Vertical slide of a stone router: it carries the spindle on four guide carriages.

Datum: spindle clamp's lower face z = 0, middle x = 0, carriages' faces y = 0 (behind the slide).

- Carriages centred at x = ±72, z = 247 and 397 mm; each has four M5 threads, 32 x 36 mm apart, 6 mm deep.
- Ball-nut block behind: M6 threads at x = ±39, z = 324 and 360 mm.
- Clamp in front, 144 x 106 mm: M8 bolts at x = ±61, z = 41 and 65 mm; 8 mm dowel at x = 42, z = 53 mm.
- Stop pins, 12 mm, rearward at x = ±39, z = 246 and 428 mm.
- In front: conduit stud M8 at x = 0, z = 432 mm; earth screw M6 at x = 17.5, z = 237 mm.
- Fixed screw heads within x = ±27 mm stand 0.7 mm past y = 0.
- 200 N at the tool, z = -193 mm, may bend it 0.1 mm there.
- Water spray. 200 a year.

Stiffness decides this part. The tool hangs 440 mm below the lower carriages, and the clamp stiffens only the lowest 106 mm. A steel plate 200 mm wide and 29.5 mm thick bends by 0.065 mm at the tool. The same plate in aluminium gives 0.2 mm, and so does steel at 20 mm. Both fail.

So I start from 30 mm S235 flat bar, sawn to 457 mm, which reaches past the conduit stud. It is drilled and milled from both sides. Half a millimetre is then ground off the back, so that all four carriages sit on one plane. Zinc plating, with the fits masked, resists the spray.

All carriage and nut-block screws go in from the front, in counterbores, so the slide comes off without touching the guides. A groove 56 mm wide and 2 mm deep down the back clears the fixed screw heads by 1.3 mm. Dowel and stop pins press into blind holes.

The model, in build123d:

```python
"""Slide. Of steel, as the tool hangs 440 below the lower blocks.

The solid's front face lies on y = 0 and its back, against the carriages, on y = 29.5; x and z are as in the brief.
Heights counted from the machine's floor, such as NUT_Z, are 688 more.
"""

from build123d import *

UP = (0, 0, 1)
REAR = (0, 1, 0)
FRONT = (0, -1, 0)
HIGH = (Align.CENTER, Align.CENTER, Align.MAX)
CUT = Mode.SUBTRACT
PM = (1, -1)
PITCH = {3: 0.5, 4: 0.7, 5: 0.8, 6: 1, 8: 1.25, 10: 1.5, 12: 1.75, 20: 2.5}
CLEAR = {3: 3.4, 4: 4.5, 5: 5.5, 6: 6.6, 8: 9, 10: 11, 12: 13.5}
COUNTERBORE = {5: 10, 6: 11, 8: 14, 10: 17.5}
LEAD_IN = 0.5
PRESS = 0.03
GRIND_STOCK = 0.5
EDGE_BREAK = 0.3  # on cut edges that a hand meets
Z_RANGE = (-183, 158)
BLOCK = {30: dict(h=42, gap=6, w=90, body=58, flange=16, l=105, steel=70, along=52, across=72, screw=10, deep=16),
         25: dict(h=40, gap=5.5, w=48, body=48, flange=10, l=90, steel=58, along=35, across=35, screw=6, deep=8),
         20: dict(h=30, gap=4.6, w=44, body=44, flange=8, l=83, steel=50.5, along=36, across=32, screw=5, deep=6)}
SEAT_T = 12
GANTRY_Y = 965
BUFFER_H = 15
GIRDER_W = 200
GIRDER_FRONT = GANTRY_Y - GIRDER_W / 2
HEAD_W = 200
SADDLE_T = 40
SADDLE_Z = 708
SADDLE_H = 587
SADDLE_Y = GIRDER_FRONT - SEAT_T - BLOCK[25]["h"] - SADDLE_T
SADDLE_TOP = SADDLE_Z + SADDLE_H
HEAD_PIN_D = 8
HEAD_PIN_L = 20
CLAMP_PIN_X = 42
PIN_DEEP = HEAD_PIN_L / 2 + 2
Z_RAIL_X = 72
Z_BLOCK_Z = (935, 1085)
Z_SINK = 10
SLIDE_T, SLIDE_Z, SLIDE_H, SLIDE_RELIEF_W, SLIDE_RELIEF = 30 - GRIND_STOCK, 688, 457, 56, 2
SLIDE_BACK = SADDLE_Y - BLOCK[20]["h"]
SLIDE_Y = SLIDE_BACK - SLIDE_T
CLAMP_H = 106
CLAMP_SCREW_X = 61
CLAMP_BOLT_Z = (41, 65)
HOSE_CLAMP_Z = 1120
HOSE_CLAMP_IN = 12
NUT_Z = 1000
NUT_BLOCK_SCREW_Z = (12, 48)
Z_LANE_X = 39
NUT_BLOCK_SINK = 8.5
FOOT_BLOCK_H = 22
Z_PIN_D = 12
Z_PIN_IN = 20
Z_PIN_Z = (SADDLE_Z + FOOT_BLOCK_H + BUFFER_H - Z_RANGE[0] + Z_PIN_D / 2, SADDLE_TOP - BUFFER_H - Z_RANGE[1] - Z_PIN_D / 2)
SLIDE_LUG = (17.5, 925)


def about(size, middle=0):
    return middle - size / 2, middle + size / 2


def block(x, y, z, mode=Mode.ADD):
    """A box between limits."""
    with Locations((sum(x) / 2, sum(y) / 2, sum(z) / 2)):
        Box(abs(x[1] - x[0]), abs(y[1] - y[0]), abs(z[1] - z[0]), mode=mode)


def facing(way, points):
    """Places on a face that looks along way."""
    return [Location(Plane(point, z_dir=way)) for point in points]


def sunk(places, depth):
    return [place * Pos(0, 0, -depth) for place in places]


def within(frames, places):
    return [frame * place for frame in frames for place in places]


def drilled(places, d, depth):
    with Locations(*places):
        Cylinder(d / 2, depth, align=HIGH, mode=CUT)


def tapped(places, m, depth):
    """A blind thread; its core hole runs three pitches deeper."""
    drilled(places, m, depth)
    drilled(places, round(m - PITCH[m], 1), depth + 3 * PITCH[m])


def counterbored(places, m, sink, depth):
    drilled(places, CLEAR[m], depth)
    drilled(places, COUNTERBORE[m], sink)


def seat(place, d, depth):
    """A bore with its lead-in."""
    drilled([place], d, depth)
    with Locations(place):
        Cone(d / 2, d / 2 + LEAD_IN, LEAD_IN, align=HIGH, mode=CUT)


def block_holes(size):
    b = BLOCK[size]
    return facing(UP, [(i * b["across"] / 2, j * b["along"] / 2, b["h"]) for i in PM for j in PM])


ON_FRONT = Rot(90, 0, 0)  # stands a guide on a face that looks to the front
Z_BLOCKS = [Pos(i * Z_RAIL_X, SADDLE_Y, z) * ON_FRONT for z in Z_BLOCK_Z for i in PM]
SLIDE = Pos(0, SLIDE_Y, SLIDE_Z)
NUT_BLOCK_SCREWS = facing(FRONT, [(i * Z_LANE_X, SLIDE_BACK, NUT_Z + z) for i in PM for z in NUT_BLOCK_SCREW_Z])
CLAMP_BOLTS = facing(FRONT, [(i * CLAMP_SCREW_X, SLIDE_Y, SLIDE_Z + z) for i in PM for z in CLAMP_BOLT_Z])
CLAMP_PIN, HOSE_CLAMP = [Pos(x, SLIDE_Y, z) * ON_FRONT for x, z in ((CLAMP_PIN_X, SLIDE_Z + CLAMP_H / 2), (0, HOSE_CLAMP_Z))]
Z_PINS = facing(REAR, [(i * Z_LANE_X, SLIDE_BACK, z) for z in Z_PIN_Z for i in PM])
SLIDE_EARTH = Location(Plane((SLIDE_LUG[0], SLIDE_Y, SLIDE_LUG[1]), x_dir=UP, z_dir=FRONT))


def seen_from(frame, places):
    return within([frame.inverse()], places)


with BuildPart() as slide:
    block(about(HEAD_W), (0, SLIDE_T), (0, SLIDE_H))
    chamfer(slide.edges(), EDGE_BREAK)
    block(about(SLIDE_RELIEF_W), (SLIDE_T - SLIDE_RELIEF, SLIDE_T), (0, SLIDE_H), CUT)  # clears the fixed screw heads behind the slide
    counterbored(sunk(seen_from(SLIDE, within(Z_BLOCKS, block_holes(20))), -SLIDE_T), 5, Z_SINK, SLIDE_T)
    counterbored(sunk(seen_from(SLIDE, NUT_BLOCK_SCREWS), -SLIDE_T), 6, NUT_BLOCK_SINK, SLIDE_T)
    chamfer(slide.faces().sort_by(Axis.Y)[0].edges().filter_by(GeomType.CIRCLE), EDGE_BREAK)
    drilled(seen_from(SLIDE, CLAMP_BOLTS), 8, SLIDE_T)
    seat(SLIDE.inverse() * CLAMP_PIN, HEAD_PIN_D - PRESS, PIN_DEEP)
    tapped(seen_from(SLIDE, [SLIDE_EARTH]), 6, 12)
    tapped(seen_from(SLIDE, [HOSE_CLAMP]), 8, HOSE_CLAMP_IN + 2)
    drilled(seen_from(SLIDE, Z_PINS), Z_PIN_D - PRESS, Z_PIN_IN + 2)

result = slide.part
```
